Two 5 × 13 × 4 mm ball bearings sit on the output shaft of a gearmotor with 2.0 mm between their facing sides. Design what keeps their inner rings apart.

The shaft journal is ground to 5 mm, +0.006/0. The inner rings are 7.6 mm outside; the shields begin just beyond. A fixed web with a 10 mm bore surrounds the gap, and nothing that turns may touch it.

During assembly a collar is pressed onto the shaft against the front inner ring, with up to about 1.2 kN. That force has to reach the shaft's shoulder behind the rear bearing without crossing any balls. In service the part turns with the shaft at about 150 rpm, in a trace of grease. Yearly need: 20,000.

This is a plain ring in compression, so its length and its two faces matter most. I turn it from free-cutting steel, ream the bore, part it off and face it to 2.0 mm.

The outside is 7 mm. That keeps it on the 7.6 mm inner rings, away from the shields, and 1.5 mm clear of the fixed web.

The bore is 5.03 mm, so the ring slides over the largest journal with 0.024 mm to spare and needs no press force of its own. Both bore edges have 0.3 mm chamfers, which help it onto the shaft.

The face left between chamfer and outside is π/4 × (7² − 5.63²) = 13.6 mm². At 1.2 kN it carries 88 MPa, well within this steel's strength, so it needs no hardening.

The model, in build123d:

```python
"""Bearing spacer. Between the inner rings: with the shaft's shoulder it stops the front bearing and the collar, so that no press force crosses the balls."""

from build123d import *

SHAFT_D = 5
LEAD_IN = 0.3
BEARING_GAP = 2
SPACER_PLAY = 0.03
THRUST_D = 7
ON_FACE = (Align.CENTER, Align.CENTER, Align.MIN)


def rod(d, start, end, mode=Mode.ADD):
    """A round feature on z."""
    with Locations((0, 0, start)):
        Cylinder(d / 2, end - start, align=ON_FACE, mode=mode)


def rims(part, *places):
    """The circular edges about z at these (diameter, z)."""
    return [e for e in part.edges().filter_by(GeomType.CIRCLE) for d, z in places if abs(e.radius - d / 2) < 1e-4 and (e.arc_center - Vector(0, 0, z)).length < 1e-4]


with BuildPart() as spacer:
    rod(THRUST_D, 0, BEARING_GAP)
    Hole((SHAFT_D + SPACER_PLAY) / 2)
    chamfer(rims(spacer, (SHAFT_D + SPACER_PLAY, 0), (SHAFT_D + SPACER_PLAY, BEARING_GAP)), LEAD_IN)

result = spacer.part
```
